This is the upright wall of a driverless reel carrier, between lifting gear in front and batteries and electrics behind. Sizes are from the centre line (left positive) and the floor.

- Steel posts at ±690; steel base plate, top at 50; console behind, top at 1,420.
- Front: mast channels at ±335 to ±405. The ram's foot, at 175 to 200, brings 59 kN down; chain lugs at ±80, 600 up, pull up 15 kN each.
- Ram stay: M8 at ±30, 757.5 up.
- Batteries: M8 at ±362 and ±662, 822 up. Each needs two air openings of 50 cm² outboard of the channels, at 308 and 750.
- Electrics plates: M6 at ±205 and ±675, 850 and 1,150 up.
- Energy chain: M5 at 185, 1,257 and 1,303 up; M16 gland at 185, 1,395 up.
- Grommets for 30 mm holes: (−428, 1,395), (430, 817), (−262, 728).
- Plug screws: M6 at (150, 1,444), (150, 1,484), (253, 1,464).

Dry hall, 25 a year.

One flat plate can join posts, base and mast and carry everything that hangs on it. It is S355, to weld to the steel round it. A laser cuts the outline and the openings; the threaded holes are drilled and tapped afterwards.

The plate fills the 1,380 mm between the posts and runs from 50 to 1,500 mm, so it screens the console as well.

Load doesn't set the thickness. The ram's 59 kN, sheared through the full height on both sides, is 59,000 / (2 × 1,450 × 10) = 2 MPa. The threads do: 10 mm gives the batteries' M8 screws a full diameter, without nuts, two of which the mast channels would cover.

The air openings are 100 × 56 mm with rounded corners, about 55 cm² each. They sit at ±620, in the strip between the mast channels and the posts. The stay's two holes are plain 9 mm clearance, since its screws pull from behind.

The part in CadQuery (millimetres):

```python
"""Bulkhead, drawn lying on its rear face: x runs to the left from the centre line, y up from the floor and z forward."""

import cadquery as cq

SIDES = (-1, 1)  # right, left


def grid(xs, ys):
    return [(x, y) for x in xs for y in ys]


BASE_Z = 50  # top of the base plate
CABLE_HOLE = 30
POST_IN = 690
BULK_T = 10
BULK_TOP = 1500
BULK_PLUGS = ((150, 1484), (150, 1444), (253, 1464))  # screws above the cable gland
STAY_Z = 750
STAY_T = 15
STAY_SCREW_Y = 30
MAST_CABLE_AT, LOOP_AT, LIMIT_CABLE_AT = (-428, 1395), (185, 1395), (430, 817)
LINK_SCREW = 23
LINK_Z = 1280
LINK_Y = LOOP_AT[0]
PACK_SHELF_Z = 660
PACK_SHELF_T = 8
BUFFER_H = 20
PACK_Z = PACK_SHELF_Z + PACK_SHELF_T + BUFFER_H
HOSE_Y = -262
HOSE_Z = PACK_Z + 40
BULK_WAYS = (MAST_CABLE_AT, LIMIT_CABLE_AT, (HOSE_Y, HOSE_Z))  # for the mast's leads and the hose
BATTERY_Y = 512
BATTERY_LUG_Y = 150
BATTERY_LUG_Z = 822
VENT_Z = (308, 750)
VENT_H = 56
DUCT_Y = 620
DUCT_L = 100
PLATE_Y = 440
PLATE_Z = 1000
PLATE_SCREWS = grid((-235, 235), (-150, 150))
PLATE_SCREW_AT = [(s * PLATE_Y + y, PLATE_Z + z) for s in SIDES for y, z in PLATE_SCREWS]
BATTERY_SCREW_AT = [(s * BATTERY_Y + t * BATTERY_LUG_Y, BATTERY_LUG_Z) for s in SIDES for t in SIDES]
CLEAR = {3: 3.4, 4: 4.5, 5: 5.5, 6: 6.6, 8: 9, 10: 11, 12: 13.5, 16: 17.5}

LINK_SCREWS = [LINK_Z + s * LINK_SCREW for s in SIDES]

# the batteries' vents
vents = (
    cq.Workplane("XY")
    .pushPoints(grid((-DUCT_Y, DUCT_Y), VENT_Z))
    .rect(DUCT_L, VENT_H)
    .extrude(BULK_T)
    .edges("|Z")
    .fillet(8)
)

plate = (
    cq.Workplane("XY")
    .box(2 * POST_IN, BULK_TOP - BASE_Z, BULK_T, centered=(True, False, False))
    .translate((0, BASE_Z, 0))
    .faces(">Z")
    .workplane(origin=(0, 0, 0))
    .pushPoints([LOOP_AT])
    .hole(16)  # M16 x 1.5
    .pushPoints(BULK_WAYS)
    .hole(CABLE_HOLE)
    .pushPoints([*PLATE_SCREW_AT, *BULK_PLUGS])
    .hole(6)
    .pushPoints(BATTERY_SCREW_AT)
    .hole(8)
    .pushPoints([(LINK_Y, z) for z in LINK_SCREWS])
    .hole(5)
    .pushPoints([(s * STAY_SCREW_Y, STAY_Z + STAY_T / 2) for s in SIDES])
    .hole(CLEAR[8])
    .cut(vents)
)

result = plate
```
